Please design the insulating band that fills the space above a transformer's primary, under the bobbin's top flange. A barrier film is then wound over both, and needs a level bed.

The bobbin's tube is 43.6 x 44.4 mm, with 54.2 mm between flanges. The primary needs 63 turns of 0.805 mm side by side, with an equal band below it. It builds 8.9 mm out from the tube, 9.9 mm at the front.

Its leads already stand when the band goes on. Each needs a 2.4 mm way. Sideways from the coil's middle, and forward from the tube, they are at -11.25/0.9, -3.75/1.9, 3.75/1.9, 11.25/6.6, 11.25/8.4 and 18.75/9.0 mm.

Creepage to the output winding should be 8 mm. At its weakest point the barrier gives 6.2 mm, up to an output lead's sleeve; the band's width adds to that. Windings average up to 120 °C. Yearly need: 10,000.

The band must add creepage without taking the length that the primary's turns need. It is 1.5 mm wide. That makes 1.5 + 6.2 = 7.7 mm at the weakest point, and the output lead's sleeve must make up the rest, which is to be tested. A 1.8 mm band would reach 8 mm, but two of them leave 50.6 mm for turns that need 63 x 0.805 = 50.7 mm.

Narrow insulating tape is wound on the bobbin after the primary. A closed moulded ring could not be passed over the flange, while tape can be led round leads that already stand.

It is built up 8.9 mm from the tube and 9.9 mm at the front, level with the primary, so the barrier film crosses without a step. Six 2.4 mm ways are left for the leads. The two at 11.25 mm are only 1.8 mm apart and run into one slot.

CAD program (CadQuery, mm):

```python
"""Upper inner margin."""

import cadquery as cq

TUBE_X = 21.8
TUBE_Y = 22.2
TUBE_R = 1.2
PITCH = 7.5
PRIMARY = 6.5  # 8 layers of 63 turns, 0.805 over the enamel
EXTENSION = 2.4  # 4 layers of 87 turns, 0.576 over the enamel
SECONDARY = 6.2  # 8 layers of 64 turns, 0.762 over the enamel
BARRIER = 0.3
INNER_MARGIN = 1.5
BARRIER_AT = PRIMARY + EXTENSION
SECONDARY_AT = BARRIER_AT + BARRIER
WRAP_AT = SECONDARY_AT + SECONDARY
TAP_ROOM = 1  # at the front, the two tap loops run up the first layer, flat between strips of aramid paper
LEAD_ROOM = 1.8  # at the rear, the secondary's sleeved ends are anchored on its last layer
LEAD_WAY, LEAD_IN = 2.4, LEAD_ROOM / 2
IN_POLES, OUT_POLES, IN_X = 5, 2, PITCH / 2


def row(count):
    """The x of so many terminal poles, at their pitch."""
    return [(i - (count - 1) / 2) * PITCH for i in range(count)]


POLES = [(IN_X + x, -1) for x in row(IN_POLES)] + [(x, 1) for x in row(OUT_POLES)]
LEADS = [("+15", "Primary winding", 1, 1, LEAD_IN), ("0", "Primary winding", 2, 2, TAP_ROOM + LEAD_IN),
         ("-15", "Primary winding", 2, 3, TAP_ROOM + LEAD_IN), ("230", "Primary winding", 1, 4, TAP_ROOM + PRIMARY - LEAD_IN),
         ("230", "Primary extension winding", 1, 4, TAP_ROOM + PRIMARY + LEAD_IN),
         ("400", "Primary extension winding", 1, 5, TAP_ROOM + BARRIER_AT - LEAD_IN),
         ("OUT 0", "Secondary winding", 1, 6, WRAP_AT + LEAD_IN), ("OUT 230", "Secondary winding", 1, 7, WRAP_AT + LEAD_IN)]


def lead_root(pole, build):
    x, side = POLES[pole - 1]
    return x, side * (TUBE_Y + build)


build = BARRIER_AT
high = INNER_MARGIN
leads = LEADS[:-OUT_POLES]

tube = cq.Workplane("XY").box(2 * TUBE_X, 2 * TUBE_Y, high).edges("|Z").fillet(TUBE_R)

layer = (
    cq.Workplane("XY")
    .box(2 * (TUBE_X + build), 2 * (TUBE_Y + build) + TAP_ROOM, high)
    .edges("|Z")
    .fillet(TUBE_R + build)
    .translate((0, -TAP_ROOM / 2, 0))
    .cut(tube)
)

for *_, pole, out in leads:
    x, y = lead_root(pole, out)
    layer = layer.cut(cq.Workplane("XY").center(x, y).circle(LEAD_WAY / 2).extrude(high, both=True))

result = layer
```
